Two 4 mm air tubes and three 2 mm sensor leads leave a moving plate at its rear edge and hang from there in a free loop. This part grips them at the edge, so that the loop's movement, 25 mm up and down each cycle, never reaches the fittings. The plate is 12 mm thick. Its edge has two M3 threads 30 mm apart, 5 mm above the underside, and the lines lie between them with their centres 9.4 mm above the underside. From the middle, the leads are at -8.4, -4.9 and 8.8 mm and the tubes at -0.6 and 4.6 mm. A fitter must be able to press lines in and pull them out by hand. The quantity is 60 a year.

Lines that go in by hand and stay put call for snap seats, and acetal is springy enough for them. Each seat is bored 0.2 mm smaller than its line, so it grips without pinching a tube shut. It opens upwards through a narrower mouth: 3.2 mm for a 4 mm tube and 1.6 mm for a 2 mm lead.

The given spacing leaves walls of at least 1.4 mm between seats. The clip is as high as the plate's edge, 12 mm, and 40 mm wide, which takes both screws outside the lines. Five millimetres of thickness give each line a short, firm hold.

A mould makes no sense for 60 pieces. Each seat is drilled and then opened to the edge with a narrower cutter, and tumbling takes off the burrs that could nick a lead.

CAD program (CadQuery, mm):

```python
"""Line clip. Tubes and leads snap into it where they leave the plate.

It is drawn lying flat: y is the height above the plate's underside, and z runs through the clip's thickness.
"""

import cadquery as cq

SIDES = (-1, 1)
CLEARANCE = {3: 3.4, 5: 5.5, 8: 8.5}
PLATE_T = 12
TUBE_D = 4
LEAD_D = 2
LANES = [(-8.4, LEAD_D), (-4.9, LEAD_D), (-0.6, TUBE_D), (4.6, TUBE_D), (8.8, LEAD_D)]  # from the clip's middle, with each line's diameter
LANE_Z = 9.4  # over the plate's underside
CLIP_W, CLIP_T, CLIP_R, CLIP_SCREWS, CLIP_SCREW_Z = 40, 5, 2, 30, 5
CLIP_MOUTH = {LEAD_D: 1.6, TUBE_D: 3.2}
CLIP_GRIP = 0.2  # each seat squeezes its line


def handed(points, sides=SIDES):
    """Points of the right side, for the sides asked for."""
    return [(side * x, y) for side in sides for x, y in points]


clip = (
    cq.Workplane("XY")
    .box(CLIP_W, PLATE_T, CLIP_T, centered=(True, False, False))
    .edges("|Z")
    .fillet(CLIP_R)
)

for x, d in LANES:
    lane = cq.Workplane("XY", origin=(x, LANE_Z, 0))
    seat = lane.circle((d - CLIP_GRIP) / 2).extrude(CLIP_T)
    mouth = lane.box(CLIP_MOUTH[d], PLATE_T, CLIP_T, centered=(True, False, False), combine=False)
    clip = clip.cut(seat.union(mouth))

clip = (
    clip.faces(">Z")
    .workplane(origin=(0, 0, 0))
    .pushPoints(handed([(CLIP_SCREWS / 2, CLIP_SCREW_Z)]))
    .hole(CLEARANCE[3])
)

result = clip
```
